Three upright crankshafts swing a shaker's table in a circle. This housing holds their lower bearings. Datum: its underside, at the centre of the three shafts.

- Shafts on a 70 mm radius at 90°, 210° and 330°, parallel.
- Two ball bearings per shaft, 40 mm outside and 12 mm wide, at z 4 to 16 and z 34 to 46. The load turns with the shaft, so the outer rings must sit tight.
- Four posts, 25 mm in diameter, support it at (±125, −50) and (±125, 90), with M8 screws.
- Shaft collars begin at z 56. A pulley with a counterweight turns 3 mm below the underside; only the 23 mm end of its hub reaches up to the bearing.
- Load: 620 N sideways, turning at 500 rpm, 84 mm above the datum, plus 50 N m of tipping.
- Surroundings up to 50 °C; 400 a year.

What matters here is six tight seats on three parallel axes. I choose cast iron because it expands nearly as the bearings do. In aluminium, 30 °C of warming would loosen a 40 mm seat by about 0.013 mm.

Sand casting suits 400 a year: a 14 mm deck, nominally 290 × 184 mm, with three round bosses up to z 52, all with 2° draft. At the top, 8.7 mm of iron is left around each bore's chamfer, and the collars clear it by 4 mm.

Each bore runs right through at one diameter, so both seats of a shaft can be bored in one pass and line up. Grooves for circlips take the place of shoulders, and a bearing is pressed in from either end. A 1 mm chamfer guides it.

Pads 18 mm high take the screws. The load tips the housing with 620 × 0.084 + 50 = 102 N m. Over 140 mm between posts that is about 365 N per screw, little for M8.

CAD program (OpenSCAD, mm):

```openscad
// Lower housing. Each bore runs right through; a bearing is pressed in from either end, up to a circlip.

$fn = 96;
eps = 0.01;

SHAFT_CIRCLE = 70;
SHAFTS = [for (a = [90, 210, 330]) SHAFT_CIRCLE * [cos(a), sin(a)]];
POSTS = [for (s = [-1, 1], y = [-50, 90]) [s * 125, y]];
HOUSING_H = 52;
DECK = [290, 184];
DECK_R = 20;
DECK_H = 14;
PAD_H = 18;
CAST_DRAFT = 2;
CAST_FILLET = 3;
GATE_FACE = DECK[0] / 2 - 2.5;
RACE = 40;
BEARING_W = 12;
SEAT_D = RACE - 0.02;
SEAT_LEAD = 1;
RING_D = 42.5;
RING_GROOVE = 1.85;
LOW_SEAT = 4;   // the lower seat's height above the lower housing's underside
SPACER_L = 18;  // the length of the spacer between the bearings
HIGH_SEAT = LOW_SEAT + BEARING_W + SPACER_L;
LOW_GROOVES = [LOW_SEAT + BEARING_W + RING_GROOVE, HIGH_SEAT];

slope = tan(CAST_DRAFT);


// Cutters that reach depth to both sides of z.
module holes(z, points, d, depth) {
    for (p = points)
        translate([p[0], p[1], z])
            cylinder(d = d, h = 2 * depth, center = true);
}


module deck() {
    translate([0, (POSTS[0][1] + POSTS[1][1]) / 2, 0])
        hull()
            for (x = [-1, 1], y = [-1, 1])
                translate([x * (DECK[0] / 2 - DECK_R), y * (DECK[1] / 2 - DECK_R), 0])
                    cylinder(r1 = DECK_R, r2 = DECK_R - DECK_H * slope, h = DECK_H);
}


// A drafted boss on the deck, with a fillet around its foot.
module boss(radius, top) {
    h = top - DECK_H;
    f = CAST_FILLET;
    fillet_x = radius - f * slope + f / cos(CAST_DRAFT);
    steps = 24;
    translate([0, 0, DECK_H])
        rotate_extrude()
            polygon(concat(
                [[0, -1], [fillet_x, -1]],
                [for (i = [0 : steps])
                    let (a = 270 - i * (90 - CAST_DRAFT) / steps)
                    [fillet_x + f * cos(a), f + f * sin(a)]],
                [[radius - h * slope, h], [0, h]]
            ));
}


// The lower housing before boring.
module housing_casting() {
    deck();
    for (p = SHAFTS) translate(p) boss(31, HOUSING_H);
    for (p = POSTS) translate(p) boss(13, PAD_H);
}


// A bearing seat with its lead-in for each shaft, in the top (side 1) or underside (side -1) at z.
module seats(z, side, depth) {
    r = SEAT_D / 2;
    for (p = SHAFTS)
        translate([p[0], p[1], z])
            rotate([side > 0 ? 0 : 180, 0, 0])
                rotate_extrude()
                    polygon([
                        [0, -depth], [r, -depth], [r, -SEAT_LEAD],
                        [r + SEAT_LEAD + eps, eps], [0, eps]
                    ]);
}


difference() {
    housing_casting();
    translate([GATE_FACE, -DECK[1], -1])
        cube([10, 2 * DECK[1], HOUSING_H + 2]);
    seats(HOUSING_H, 1, HOUSING_H / 2 + eps);
    seats(0, -1, HOUSING_H / 2 + eps);
    for (z = LOW_GROOVES)
        holes(z - RING_GROOVE / 2, SHAFTS, RING_D, RING_GROOVE / 2);
    holes(0, POSTS, 9, HOUSING_H);
}
```
